Knitted stocking is gathered on steel arms and must slide along them without snagging. This part gives an arm its sliding surface.

- The arm is 110 mm wide and 60 mm deep. The part covers its outer face and wraps partly round both sides.
- Neighbouring arms close up to a pitch of 120 mm.
- From the arm's tip, 1,685 mm is free before its carriage.
- Five holes for M6 screws run through the arm, 230, 530, 830, 1,130 and 1,430 mm from the tip. M6 x 70 screws come in from the far face.
- A foam roller presses on a row of seven with 400 N and drives the stocking along in both directions.
- Dry hall, room temperature.
- 200 a year.

One constant section over 1,660 mm, 200 times a year, suits an extrusion: 332 m of channel, sawn to length. ABS is smooth to knitwear, stiff enough for a thin wall, and can be bonded to the arm.

The channel is 118 mm wide outside, so closed neighbours stay 2 mm apart. Inside it leaves 0.5 mm a side for the arm and the glue. The walls are 3.5 mm thick and reach 30 mm up the arm's sides, so the stocking doesn't touch the steel corners, except over the last 30 mm at each end, which the mitres leave bare. There the arm's own edges must be rounded and free of burrs.

The floor is 12 mm thick because it holds the screws: 70 mm less the arm's 60 mm leaves 10 mm of thread, and each screw's tip ends 2 mm below the sliding face. The threads are in plastic, so the screws go in hand-tight and the bond carries the load.

Both ends are mitred at 45°, over 42 mm, and lead the stocking on and off.

A sharp edge would snag the knit, so the die gives the two long outer edges a 2 mm radius. The five 6 mm screw holes open in the sliding face, and plain mouths would be sharp there: each has a smooth countersink 8 mm wide and 1 mm deep, which stays 1 mm clear of the screw's tip. After sawing, the mitres' outer edges are rounded by hand, to 5 mm where they meet the sliding face and to 2 mm along the walls. The walls' four pointed ends, which are drawn sharp, are blunted by hand too. The saw's other edges, which lie against the arm, are deburred.

CAD program (CadQuery, mm):

```python
"""Inner sleeve."""

import cadquery as cq

INNER_ARM_WIDE = 110
SLEEVE_L, SLEEVE_FLOOR, SLEEVE_WALL, SLEEVE_PLAY, SLEEVE_PITCH = 1660, 12, (4, 30), 0.5, 300  # each arm is bonded into a black channel, on which the stocking slides; its screws are only hand-tight
SLEEVE_EDGE, SLEEVE_BEND, SLEEVE_MOUTH = 2, 5, 1  # radii of the outer edges and of the bends into the mitres, and the depth of the holes' countersinks: nothing may snag the knit


def row(length, pitch, margin=20):
    """Evenly spaced places along a length, about its middle."""
    count = int((length - 2 * margin) // pitch) + 1
    return [(k - (count - 1) / 2) * pitch for k in range(count)]


def sleeve_screws():
    """As y from the arm's tip."""
    return [y - SLEEVE_L / 2 for y in row(SLEEVE_L, SLEEVE_PITCH, 100)]


def sleeve_section(wide):
    """As x and z, with z = 0 on the arm's outer face."""
    (wall, high), inside = SLEEVE_WALL, wide / 2 + SLEEVE_PLAY
    half = [(wide / 2 + wall, -SLEEVE_FLOOR), (wide / 2 + wall, high), (inside, high), (inside, 0)]
    return [*half, *[(-x, z) for x, z in half[::-1]]]


high, lead = SLEEVE_WALL[1], SLEEVE_WALL[1] + SLEEVE_FLOOR
mitres = (
    cq.Workplane("YZ")
    .polyline([(-SLEEVE_L, high), (lead - SLEEVE_L, -SLEEVE_FLOOR), (-lead, -SLEEVE_FLOOR), (0, high)])
    .close()
    .extrude(INNER_ARM_WIDE, both=True)
)
sleeve = (
    cq.Workplane("XZ")
    .polyline(sleeve_section(INNER_ARM_WIDE))
    .close()
    .extrude(SLEEVE_L)
    .intersect(mitres)
)
sleeve = sleeve.faces("<Z").edges("|X").fillet(SLEEVE_BEND)
sleeve = sleeve.faces("<Z").edges("|Y").fillet(SLEEVE_EDGE)  # runs on round the bends and along the mitres

screws = (
    cq.Workplane("XY")
    .pushPoints([(0, y) for y in sleeve_screws()])
    .circle(6 / 2)
    .extrude(-SLEEVE_FLOOR)
)
sleeve = sleeve.cut(screws)
sleeve = sleeve.faces("<Z").edges("%CIRCLE").chamfer(SLEEVE_MOUTH)  # the mouths in the sliding face

result = sleeve
```
